Sprung arms press rollers on a coil of steel tape in a satellite. Each arm swings on a fixed post. Heights count from the upper face of the housing's floor.

1. The floor is 2 mm of aluminium, with a 3.00 mm hole.
2. A 1.6 mm circuit board lies at height 22, with a 2.6 mm hole on the same axis.
3. The arm's hub has a 3 mm bore and a 5 mm outside diameter. It must sit from height 6.5 to 21.8 and swing 27 degrees.
4. Under the hub lies a torsion spring with an inside diameter of 5.2 mm, which has to stay centred.
5. The roller's force on the post is about 4 N.

Four a year; no lubricant.

A 2 mm floor gives too short a grip to keep a post 22 mm high upright under a side load, so I hold it at both ends. The foot is 3.02 mm across and pressed through the floor. The tip, 2.44 mm, stands 1.5 mm deep in the board's hole, with a 0.6 mm chamfer to find it when the board is lowered over all the posts.

Between them are two steps. Up to 6.5 mm the post is 4.6 mm thick. That centres the spring with 0.3 mm of play all round, and its shoulder carries the hub. Above it the journal is 2.94 mm, for a free fit in the arm.

At mid-height 4 N bends the journal to 4 x 22 / 4 / 2.5 = 9 MPa, so stiffness and fit decide the size. It is turned from 303 stainless, which cuts cleanly and doesn't rust in storage.

CAD program (FreeCAD, mm):

```python
"""Arm post."""

import FreeCAD as App
import Part
from FreeCAD import Vector

LEAD_IN = 0.3
PCB_T = 1.6
RUNNING = 0.06
TRAY_H = 156
TRAY_T = 25.4
LOWER_H = TRAY_H + TRAY_T
HOUSING_H, HOUSING_T, HOUSING_FLOOR = LOWER_H + PCB_T, 24, 2
FLOOR_H = HOUSING_H + HOUSING_FLOOR
PRESS = 0.02
ARM_H = 203.8
ARM_HUB_L = 12.3
ARM_BORE = 3
MANDREL_D = 4.6
STUB_D = 2.5
STUB_L = 1.5
MANDREL_L = ARM_H - ARM_HUB_L - FLOOR_H
ARM_POST_L = HOUSING_T - HOUSING_FLOOR
foot_d = ARM_BORE
foot_l = HOUSING_FLOOR
steps = [(MANDREL_D, MANDREL_L), (ARM_BORE - RUNNING, ARM_POST_L)]

foot = Part.makeCylinder((foot_d + PRESS) / 2, foot_l, Vector(0, 0, -foot_l))
foot = foot.makeChamfer(LEAD_IN, [min(foot.Edges, key=lambda e: e.CenterOfMass.z)])

stub = Part.makeCylinder((STUB_D - RUNNING) / 2, steps[-1][1] + STUB_L)
stub = stub.makeChamfer(2 * LEAD_IN, [max(stub.Edges, key=lambda e: e.CenterOfMass.z)])

cylinders = [Part.makeCylinder(diameter / 2, height) for diameter, height in steps]
post = foot.multiFuse([stub] + cylinders).removeSplitter()

result = post
Part.show(result)
```
